The rotary table hangs on one ball bearing, and your part holds that bearing's outer ring down in the body. Heights are above the body's top face, on the bearing's axis.

- Bearing: 47 mm outside, 9 mm wide; its top face is at 2.5, and may be 0.12 mm lower. The ring must always be clamped firmly.
- Body: four M4 threads, 8 mm deep, 28.5 mm from the axis, at 45 degrees to the sides.
- Table: turns above you. A 39 mm collar reaches down to 3.0; outside it the table's underside is at 7.0, and so is an arm that sweeps past.
- Tool screws may come through the table 24 mm from the axis. They must not reach the bearing.
- A fixed bar stands 34 mm from the axis at the rear.

Load: 197 N upward, plus shocks at each stop. Users want to read the quarter turns. 3,000 a year.

A flat ring with one stepped bore is turned from tube; 6061-T6, anodised, carries 197 N easily.

The ring must clamp a bearing whose width varies. So its underside stays 0.3 mm above the body, and it rests only on the bearing. Even a ring 0.12 mm narrow leaves the gap open. The step that holds the bearing is 47 mm across and centres the retainer too, so it needs no other locating face.

Above the bearing a 4 mm thick lip runs in to a 40 mm bore, 0.5 mm clear of the turning collar. It lies under the tool holes, so a screw that is too long meets this lip and not the bearing's seal.

The top is at 6.5, 0.5 mm below table and arm. Low-head M4 screws, 2.8 mm high, disappear in 3 mm counterbores. The outside is 67 mm, 0.5 mm short of the bar, with a shallow index line at each quarter.

The part in FreeCAD (millimetres):

```python
"""Bearing retainer. With the body's top at z = 0. It is centred by the main bearing's outer ring, and bears on that alone."""

import math
import FreeCAD as App
import Part
from FreeCAD import Vector

HEIGHT = 40
M4 = (4, 0.7, 3.3)
CLEAR = {M4: 4.5}
LEAD = 0.3  # lead-in on small shafts and rings
MAIN_OD = 47
MAIN_B = 9
MAIN_Z = 33.5
MAIN_TOP = MAIN_Z + MAIN_B
CLAMP_GAP = 0.3  # stays open under retainer and table, so that their screws clamp the rings; these may be 0.12 narrow
RING_D, RING_H = 67, 6.5
RING_BORE, RING_SEAT = 40, MAIN_TOP - HEIGHT  # the lip covers the bearing under the tool holes
RING_SCREW_R = 28.5
RING_SINK_D = 7.5
RING_SINK = 3
MARK_D, MARK_DEPTH = 1.5, 0.15  # index line at each quarter


def polar(radius, angle):
    return radius * math.cos(math.radians(angle)), radius * math.sin(math.radians(angle))


def ring_of(radius, count, start=0):
    return [polar(radius, start + 360 * k / count) for k in range(count)]


RING_HOLES = ring_of(RING_SCREW_R, 4, 45)


def turned(profile):
    """A solid of revolution from (radius, height) corners."""
    points = [Vector(r, 0, h) for r, h in profile]
    face = Part.Face(Part.makePolygon(points + points[:1]))
    return face.revolve(Vector(0, 0, 0), Vector(0, 0, 1), 360)


r = RING_D / 2
ring = turned([
    (MAIN_OD / 2 + LEAD, CLAMP_GAP), (r - LEAD, CLAMP_GAP), (r, CLAMP_GAP + LEAD), (r, RING_H - LEAD), (r - LEAD, RING_H),
    (RING_BORE / 2, RING_H), (RING_BORE / 2, RING_SEAT), (MAIN_OD / 2, RING_SEAT), (MAIN_OD / 2, CLAMP_GAP + LEAD)])

cuts = []
for x, y in RING_HOLES:
    cuts.append(Part.makeCylinder(CLEAR[M4] / 2, RING_H, Vector(x, y, 0)))
    cuts.append(Part.makeCylinder(RING_SINK_D / 2, RING_SINK, Vector(x, y, RING_H - RING_SINK)))
mark = Part.makeCylinder(MARK_D / 2, RING_H, Vector(r + MARK_D / 2 - MARK_DEPTH, 0, 0))
for k in range(4):
    cuts.append(mark.rotated(Vector(0, 0, 0), Vector(0, 0, 1), 90 * k))
for tool in cuts:
    ring = ring.cut(tool)

result = ring.removeSplitter()
Part.show(result)
```
